A cross shaft raises both ends of a lift beam together. This is its middle length; positions are from its centre.
- Two toothed pulleys, bore 40 mm, drive it at +156 and +212 mm. At the drive's peak they bring 250 N m and pull sideways with 5.5 kN together.
- At each end a sleeve 84 mm long, centred at 420 mm, joins it to another 40 mm shaft in line. The sleeves are shrunk on, so bending passes through them. The neighbouring shaft needs 1 mm of space beyond the sleeve's middle.
- The nearest bearings are on those outer shafts, at -546 and +546 mm. Each outer shaft has a second one, at -738 and +738 mm.
- Pulleys and sleeves are cut for keys 12 x 8 mm (DIN 6885), all in one line.
- Dry indoor air; twenty a year.

With no bearing of its own, this length is loaded mainly in bending. Treated as a simple beam 1092 mm long with 2.75 kN at each pulley, it carries about 1.3 kN m. The section through a keyway has a modulus near 5.3 cm³, which gives some 240 MPa. That is below the yield of C45 bright bar, but it alternates as the shaft turns. At a keyway, C45 of 650 MPa tensile strength bears only about 130 MPa of that: half its strength, times 0.88 for size, over 2.2 for the notch. The second bearings help: with them the shaft is held back by 0.43 kN m at -546 mm and 0.76 kN m at +546 mm, which leaves 0.64 kN m at the pulleys, or 120 MPa. That is a margin of 1.1 for bare steel, too thin for a shaft that holds up a load, and chrome plating can halve it. So the shaft is made of 42CrMo4, quenched and tempered to 1000 MPa, and is not chromed. Harder steel suffers more from a notch: half its strength, times 0.88, over 2.6 is about 170 MPa at a keyway, a margin of 1.4. The outer shafts bend as hard: 0.76 kN m at +546 mm makes some 120 MPa in their full round section, so their designer is asked for the same steel, also without chrome. Fatigue at the keyways is still to be tested.

The bar is 838 mm long, so each end stops 1 mm short of its sleeve's middle. It is ground to 40 f7, so the pulleys slide on. In dry indoor air a film of oil, in place of the chrome, keeps off rust. The ends have 1 mm chamfers to start the hot sleeves.

Four keyways, 5 mm deep, lie in one line: 50 mm long under the pulleys, 32 mm under the sleeves. The shorter ones fit within the 41 mm of shaft inside each sleeve.

The model, in CadQuery:

```python
"""Middle shaft, of 42CrMo4 quenched and tempered to 1000 MPa; ground, oiled and not chromed."""

import cadquery as cq

KEY = {20: (6, 6, 2.8), 25: (8, 7, 3.3), 40: (12, 8, 3.3)}  # by shaft: wide, high, keyway depth in the hub
SHAFT_PLAY = 0.04


def pair(half, middle=0):
    return middle + half, middle - half


SMALL_WIDTH = 56
SHAFT_D = 40
SLEEVE_Y = 420
SLEEVE_L = 84
MID_SHAFT_L = 2 * SLEEVE_Y - 2
TRANSFER_Y, LONG_KEY, SHORT_KEY = 184, 50, 32
TRANSFER_KEYS = pair(SMALL_WIDTH / 2, TRANSFER_Y)
MID_KEYWAYS = [(y, LONG_KEY) for y in TRANSFER_KEYS] + [(y, SHORT_KEY) for y in pair(SLEEVE_Y - SLEEVE_L / 4)]
KEYWAY_DEPTH = 5

# A bar with a lead-in on each edge.
piece = (
    cq.Workplane("XY")
    .cylinder(MID_SHAFT_L, (SHAFT_D - SHAFT_PLAY) / 2)
    .faces("|Z")
    .edges()
    .chamfer(1)
)

for z, length in MID_KEYWAYS:
    keyway = (
        cq.Workplane("YZ", origin=(SHAFT_D / 2 - KEYWAY_DEPTH, 0, z))
        .slot2D(length, KEY[SHAFT_D][0], 90)
        .extrude(KEYWAY_DEPTH)
    )
    piece = piece.cut(keyway)

result = piece
```
